A stereo camera, 44 × 11 mm across its rounded front and 16 mm deep, must look straight ahead from just above a delivery robot's face, and this part houses it on the robot's painted plastic crown. Measured from the robot's middle and the floor, the camera's front lies 253 mm forward and 924 mm up; the crown's curved surface is given, with a 22 mm hole for the lead 212 mm forward, while the face's frame ends 259 mm forward and 909 mm up, and a lidar post begins 120 mm forward, whose view above 975 mm must stay free. It works indoors, carries only the 12 g camera, is touched by passers-by, and 50 are needed a year.

The underside must follow a doubly curved crown and the load is almost nothing, so at 50 a year I sinter it in PA12 and paint it; a mould would never pay.

- **Form:** one section is swept about a fore-and-aft axis 745 mm up, so the brow follows the crown from side to side. It tops out near 947 mm, below the lidar's view, and runs out into the crown well short of the post.
- **Wall:** it is hollowed from below to about 3 mm on top and up to 4.2 mm round the front shoulder, except for a block round the camera.
- **Camera seat:** a pocket of 44.3 × 11.3 mm, 16 mm deep, leaves 0.15 mm all round for adhesive. Sintering strays by about ±0.3 mm on such a size, which can use up all of that, so the pocket is masked from the paint and a tight one is filed until the camera slides in. An 8 mm hole behind it takes the lead into the hollow and on to the hole in the crown.
- **Edge:** the outline is trimmed where the brow would be thinner than about 1.5 mm, because a feather edge would chip.
- **Fixing:** the underside is drawn 0.05 mm off the crown for a thin glue line. A sintered part strays by more than that, so the glue must be a gap-filling one.

CAD program (build123d, mm):

```python
"""Brow."""

from bisect import bisect
from functools import cache
from itertools import accumulate
from math import atan2, cos, dist, hypot, pi, radians, remainder, sin, tanh
from build123d import *

SEAM_X = -20  # the body's widest section, where its two shells meet
EGG_FRONT, EGG_REAR, EGG_HALF = 260, 296, 242  # from the seam to the chest and to the back; half width
EGG_WAIST, EGG_TOP, EGG_FOOT = 510, 970, 268  # heights of the widest line and of the two poles
EGG_FULL = dict(front=2.3, rear=2.8, top=2.8, foot=3.4)  # how full each quarter is: 2 would be an ellipse
SEAM_DRAFT = (1.2, 55)  # each shell draws in this much over about this depth, to leave its tool
WALL = 3  # formed shells and printed panels
BOND, TRIM_BOND = 0.15, 0.05  # glue lines: round the camera, and under the brow
FACE_X, FACE_Z, FACE_TILT = -281, 743, 7.5  # middle of the flange that carries the window, and its lean
FACE_HALF_W, FACE_HALF_H = 186, 158  # window
FACE_CORNERS = ((160, 130), (175, -140))  # where its four arcs would meet, above and below
FACE_CORNER_R = (118, 104)
BEZEL_W = 9
HOOD_RIM, HOOD_FLARE, HOOD_BLEND = 7, 20, 110  # the hood round the face: edge radius, growth, blend into the body
HOOD_DRAFT = 0.03
HEIGHT = 1000
BROW_LINE, BROW_AXIS = ((-259, 908), (-254, 926), (-244, 941), (-226, 947), (-195, 946), (-140, 938)), 745  # its middle section, and the height it is swept about
BROW_EDGE = 1.5
CAMERA_X, CAMERA_Z, CAMERA_W, CAMERA_H, CAMERA_L = -253, 924, 44, 11, 16  # in the brow
FACE = Plane((FACE_X, 0, FACE_Z), x_dir=(0, -1, 0), z_dir=(-cos(radians(FACE_TILT)), 0, sin(radians(FACE_TILT))))
AROUND = 64  # points on a section
UP = (0, 0, 1)
AFT = (1, 0, 0)
FORE = (-1, 0, 0)
ON_FOOT = (Align.CENTER, Align.CENTER, Align.MIN)


def block(x, y, z, mode=Mode.ADD):
    """A box between three pairs of limits."""
    with Locations((sum(x) / 2, sum(y) / 2, sum(z) / 2)):
        Box(abs(x[1] - x[0]), abs(y[1] - y[0]), abs(z[1] - z[0]), mode=mode)


def rod(d, low, high, mode=Mode.ADD):
    with Locations((0, 0, low)):
        Cylinder(d / 2, high - low, align=ON_FOOT, mode=mode)


def drill(places, d, depth):
    with Locations(*places):
        rod(d, -depth, 0, Mode.SUBTRACT)


def norm(a, b, n):
    return (abs(a) ** n + abs(b) ** n) ** (1 / n)


def solve(f, low, high):
    """Where f turns from negative to positive."""
    for _ in range(28):
        mid = (low + high) / 2
        low, high = (mid, high) if f(mid) < 0 else (low, mid)
    return low


def spread(points, shares):
    """Points at these shares of a line's length."""
    run = [0, *accumulate(dist(a, b) for a, b in zip(points, points[1:]))]
    spots = [(min(bisect(run, s * run[-1]), len(run) - 1), s * run[-1]) for s in shares]
    return [Vector(points[i - 1]) + (Vector(points[i]) - Vector(points[i - 1])) * ((s - run[i - 1]) / (run[i] - run[i - 1])) for i, s in spots]


def lofted(rings, inset, first, last):
    """The solid through rings of points, drawn in by inset square to its surface. first, last: its two end planes."""
    wires = []
    for i, ring in enumerate(rings):
        before, after, points = rings[max(i - 1, 0)], rings[min(i + 1, len(rings) - 1)], []
        for j, p in enumerate(ring):
            along = sum(((b - a).normalized() for a, b in ((before[j], p), (p, after[j])) if a is not b), Vector())
            around = (ring[(j + 1) % len(ring)] - p).normalized() + (p - ring[j - 1]).normalized()
            q = p - around.cross(along).normalized() * inset
            if i == 0:
                q -= first.z_dir * (q - first.origin).dot(first.z_dir)
            if i == len(rings) - 1:
                q = p - last.z_dir * ((p - last.origin).dot(last.z_dir) + inset)
            points.append(q)
        wires.append(Wire([Edge.make_spline(points, periodic=True, parameters=list(range(len(points) + 1)))]))
    return Solid.make_loft(wires)


def egg(x, y, z):
    """Negative inside the body's egg."""
    length, n = (EGG_FRONT, EGG_FULL["front"]) if x < SEAM_X else (EGG_REAR, EGG_FULL["rear"])
    height, m = (EGG_TOP - EGG_WAIST, EGG_FULL["top"]) if z > EGG_WAIST else (EGG_WAIST - EGG_FOOT, EGG_FULL["foot"])
    return norm(norm((x - SEAM_X) / length, y / EGG_HALF, n), (z - EGG_WAIST) / height, m) - 1 + SEAM_DRAFT[0] * tanh(abs(x - SEAM_X) / SEAM_DRAFT[1]) / EGG_HALF


def egg_reach(z, way):
    """From the seam's middle at height z to the egg."""
    return solve(lambda r: egg(SEAM_X + r * way[0], r * way[1], z + r * way[2]), 0, 600)


def face_outline(grow=0):
    (top_x, top_y), (low_x, low_y) = FACE_CORNERS
    with BuildSketch() as window:
        with BuildLine():
            ThreePointArc((top_x, top_y), (0, FACE_HALF_H), (-top_x, top_y))
            ThreePointArc((-top_x, top_y), (-FACE_HALF_W, -20), (-low_x, low_y))
            ThreePointArc((-low_x, low_y), (0, -FACE_HALF_H), (low_x, low_y))
            ThreePointArc((low_x, low_y), (FACE_HALF_W, -20), (top_x, top_y))
        make_face()
        fillet(window.vertices().group_by(Axis.Y)[-1], FACE_CORNER_R[0])
        fillet([v for v in window.vertices() if abs(v.Y - low_y) < 0.01], FACE_CORNER_R[1])
        if grow:
            offset(amount=grow)
    return window.sketch


def past_seam(ring, way):
    """Two more rings beyond the seam, with draft: the formed sheet is trimmed there."""
    middle = Vector(SEAM_X, 0, EGG_WAIST)
    return [[p + Vector(way * step, 0, 0) + (p - middle).normalized() * step * 0.03 for p in ring] for step in (28, 14)]


@cache
def face_rim():
    rim = face_outline(BEZEL_W + 2).wire()
    return sorted((atan2(p.Y, p.X), p.length) for p in rim.positions([k / 1440 for k in range(1440)]))


def hood_edge(turn):
    """Where the hood starts to round into the face's flange, and the way out from the face's middle."""
    out = FACE.x_dir * cos(turn) + FACE.y_dir * sin(turn)
    return FACE.origin + out * face_rim()[bisect(face_rim(), (remainder(turn, 2 * pi),)) - 1][1] - FACE.z_dir * HOOD_RIM, out


def head_point(edge, share):
    """The egg with the hood blended into it, a share of the way from the seam to this point of the hood's edge."""
    wide, deep = hypot(edge.Y, edge.Z - FACE_Z), SEAM_X - edge.X
    lean = atan2(deep, wide) * share
    way = (-sin(lean), edge.Y / wide * cos(lean), (edge.Z - FACE_Z) / wide * cos(lean))
    body = egg_reach(FACE_Z, way)
    hood = solve(lambda r: r * cos(lean) - wide - HOOD_FLARE * (1 - min(r * sin(lean) / deep, 1) ** 3), 0, 600)
    blend = HOOD_BLEND * (1 - 0.8 * share**12)
    swell = (max(hood - body, 0) + max(1 - abs(hood - body) / blend, 0) ** 3 * blend / 6) * sin(min(share / 0.7, 1) * pi / 2) ** 2
    room = egg_reach(FACE_Z, (0, edge.Y / wide, (edge.Z - FACE_Z) / wide)) / (cos(lean) + HOOD_DRAFT * sin(lean)) - body  # up to the cone that still leaves the tool
    r = body + (swell * room / norm(swell, room, 10) if room > 0.001 else room)
    return SEAM_X + r * way[0], r * way[1], FACE_Z + r * way[2]


@cache
def front_rings():
    """Sections of the front shell, from the seam over the hood to the face's flange."""
    lines = []
    for j in range(AROUND):
        edge, out = hood_edge(-pi / 2 + 2 * pi * j / AROUND - 0.42 * sin(2 * pi * j / AROUND))
        points = spread([head_point(edge, k / 200) for k in range(201)], [1 - (1 - k / 30) ** 1.6 for k in range(31)])
        run = (points[-1] - points[-2]).normalized()
        corner = points[-1] - run * ((points[-1] - FACE.origin).dot(FACE.z_dir) / run.dot(FACE.z_dir))
        end = corner - out * HOOD_RIM
        lines.append(points + [points[-1] * (1 - t) ** 2 + corner * 2 * t * (1 - t) + end * t * t for t in (0.2, 0.4, 0.6, 0.8, 1)])
    rings = [list(ring) for ring in zip(*lines)]
    return past_seam(rings[0], 1) + rings


@cache
def front_body(inset=0):
    return lofted(front_rings(), inset, Plane.YZ.offset(SEAM_X + 28), FACE)


def upright(x, y, z, way):
    """The place of a unit on an upright panel: its y stays up."""
    return Plane((x, y, z), x_dir=Vector(UP).cross(Vector(way)), z_dir=way).location


FAR = 400  # beyond the skin
BROW_CAMERA = upright(CAMERA_X, 0, CAMERA_Z, FORE)
BROW_PLANE = Plane(BROW_CAMERA.position, z_dir=(-3, 0, 4))


def swept_brow(inset):
    line = [(x + inset, z - inset) for x, z in BROW_LINE]
    (front_x, front_z), (back_x, _) = line[0], line[-1]
    with BuildSketch(Plane.XZ) as section:
        with BuildLine():
            Spline(*line)
            Polyline(line[-1], (back_x, front_z - 28), (front_x + 9, front_z - 28), line[0])
        make_face()
    revolve(section.sketch, Axis((0, 0, BROW_AXIS), AFT))


with BuildPart() as hollow:
    swept_brow(WALL)
    block((-FAR, CAMERA_X + CAMERA_L + WALL), (-CAMERA_W / 2 - WALL, CAMERA_W / 2 + WALL), (FACE_Z, HEIGHT), Mode.SUBTRACT)  # the camera's seat stays
with BuildPart() as brow:
    swept_brow(0)
    block((-FAR, 0), (-FAR, FAR), (FACE_Z + 80, HEIGHT), Mode.INTERSECT)
    edge = max((brow.part - front_body(-BROW_EDGE)).faces().filter_by(GeomType.BSPLINE), key=lambda face: face.area).outer_wire()
    with BuildSketch(BROW_PLANE):
        with BuildLine():
            Spline(*[tuple(BROW_PLANE.to_local_coords(p))[:2] for p in edge.positions([k / 72 for k in range(72)])], periodic=True)
        make_face()
    extrude(amount=FAR / 2, both=True, mode=Mode.INTERSECT)  # no feather edge
    add(front_body(-TRIM_BOND), mode=Mode.SUBTRACT)
    add(hollow.part, mode=Mode.SUBTRACT)
    with BuildSketch(Plane(BROW_CAMERA).offset(-CAMERA_L)):
        SlotOverall(CAMERA_W + 2 * BOND, CAMERA_H + 2 * BOND)
    extrude(amount=2 * CAMERA_L, mode=Mode.SUBTRACT)
    drill([BROW_CAMERA], 8, 2 * CAMERA_L)

result = brow.part
```
